A coolant tank beside a grinding machine has a fixed pump deck over one end. The rest needs a loose lid, which the operator removes without tools to lift out the filter basket or top up the oil.

Lengths are measured from the outer face of the tank's open end, heights from its rim.

- The tank is 805 mm wide outside, with walls of 2.66 mm. Its rim is level on both sides and across the open end.
- The edge of the pump deck lies at 435 mm.
- A fixed return pipe of 25.4 mm diameter enters the tank upright at 201 mm, 88.5 mm to the rear of the tank's centreline. Just above the rim it bends away and runs over the tank toward the machine, its underside about 75 mm above the rim, so the lid cannot be lifted straight off.
- The pipe stays in place when the lid comes off.
- Oil drips and grinding grit fall on the lid and should not run in over the side walls.
- 40 a year.

Because the pipe runs over the tank, the lid has to be drawn off sideways, past the open end. That decides its shape: a flat sheet with a slot for the pipe and lips on two sides only.

The slot is 30 mm wide, 2.3 mm clear of the pipe on either side and at its closed end. It runs 232 mm from the pipe's axis to the edge at the deck, so the pipe leaves it as the lid is pulled away. That edge has no lip, since one would catch on the tank's end wall.

The lid is 829 mm wide and 445 mm long. It overhangs the open end by 12 mm and stops 2 mm short of the deck. The side lips reach 16 mm below the rim, so drips fall outside the walls. They stand 9.3 mm clear of the tank, which leaves the slot to locate the lid.

I laser-cut it from 2.66 mm mild steel, fold the two lips and paint it.

The model, in build123d:

```python
"""Tank lid. It draws off the end of the tank, past the return pipe, for the basket and for topping up.

The outer face of the tank's open end is at y = -1110, and the deck lies toward +y. The lid's x = 0 is the tank's centreline, with the rear toward -x, and z = 0 is the rim.
TANK_X and the pipe's x in DRAIN_END count from the grinding machine's work axis instead.
"""

from math import atan2, cos, degrees, radians, sin
from build123d import *

TANK_X = (-1290, -485)
TANK_Y = (-1110, -460)
TANK_T = 2.66
DRAIN_END, LID_SLOT = (-976, -909), 30
ADD = Mode.ADD
CUT = Mode.SUBTRACT
FORE = (1, 0, 0)
RIGHT = (0, 1, 0)
UP = (0, 0, 1)


def about(middle, width):
    return middle - width / 2, middle + width / 2


def polar(r, angle, centre=(0, 0)):
    return centre[0] + r * cos(radians(angle)), centre[1] + r * sin(radians(angle))


def heading(a, b):
    return degrees(atan2(b[1] - a[1], b[0] - a[0]))


def across(axis, station):
    """The sketch plane square to an axis; its coordinates are (y, z), (x, z) or (x, y)."""
    return {"X": Plane.YZ.offset(station), "Y": Plane.XZ.offset(-station), "Z": Plane.XY.offset(station)}[axis]


def outline(plane, corners):
    """A polygon of (u, v) or (u, v, radius) corners."""
    with BuildSketch(plane) as sketch:
        Polygon(*[c[:2] for c in corners], align=None)
        for u, v, *radius in corners:
            if radius and radius[0]:
                fillet(sketch.vertices().sort_by_distance((u, v, 0))[0], radius[0])
    return sketch.sketch


def rect(u, v, r=0):
    return [(u[0], v[0], r), (u[1], v[0], r), (u[1], v[1], r), (u[0], v[1], r)]


def both_sides(half):
    """An outline that is symmetric about u = 0."""
    return half + [(-u, *rest) for u, *rest in reversed(half)]


def push(sketch, axis, span, mode=ADD):
    extrude(sketch, amount=span[1] - span[0], dir={"X": FORE, "Y": RIGHT, "Z": UP}[axis], mode=mode)


def prism(axis, span, corners, mode=ADD):
    push(outline(across(axis, span[0]), corners), axis, span, mode)


def block(x, y, z, mode=ADD, r=0):
    prism("Z", z, rect(x, y, r), mode)


def rounds(axis, span, d, *places, mode=ADD):
    with BuildSketch(across(axis, span[0])) as sketch:
        with Locations(*(places or [(0, 0)])):
            Circle(d / 2)
    push(sketch.sketch, axis, span, mode)


def bores(axis, span, d, *places):
    rounds(axis, span, d, *places, mode=CUT)


def folded(path, t, r):
    """The section of bent sheet that lies left of a path; r is the inside radius unless a corner gives its own."""
    ways = [heading(a, b) for a, b in zip(path, path[1:])]
    near, far = [], []
    for k, (u, v, *own) in enumerate(path):
        before, after = ways[max(k - 1, 0)], ways[min(k, len(ways) - 1)]
        turn, inner = (after - before + 180) % 360 - 180, own[0] if own else r
        radii = (0, 0) if abs(turn) < 1 else (inner + t, inner) if turn > 0 else (inner, inner + t)
        near.append((u, v, radii[0]))
        far.append((*polar(t / cos(radians(turn / 2)), before + 90 + turn / 2, (u, v)), radii[1]))
    return near + far[::-1]


TANK_HALF, DECK_Y = (TANK_X[1] - TANK_X[0]) / 2, TANK_Y[1] - 215

pipe_x = DRAIN_END[0] - sum(TANK_X) / 2
with BuildPart() as lid:
    prism("Y", (TANK_Y[0] - 12, DECK_Y - 2), folded(both_sides([(TANK_HALF + 12, -16), (TANK_HALF + 12, TANK_T)]), TANK_T, 3))
    bores("Z", (0, TANK_T), LID_SLOT, (pipe_x, DRAIN_END[1]))
    block(about(pipe_x, LID_SLOT), (DRAIN_END[1], DECK_Y), (0, TANK_T), CUT)

result = lid.part
```
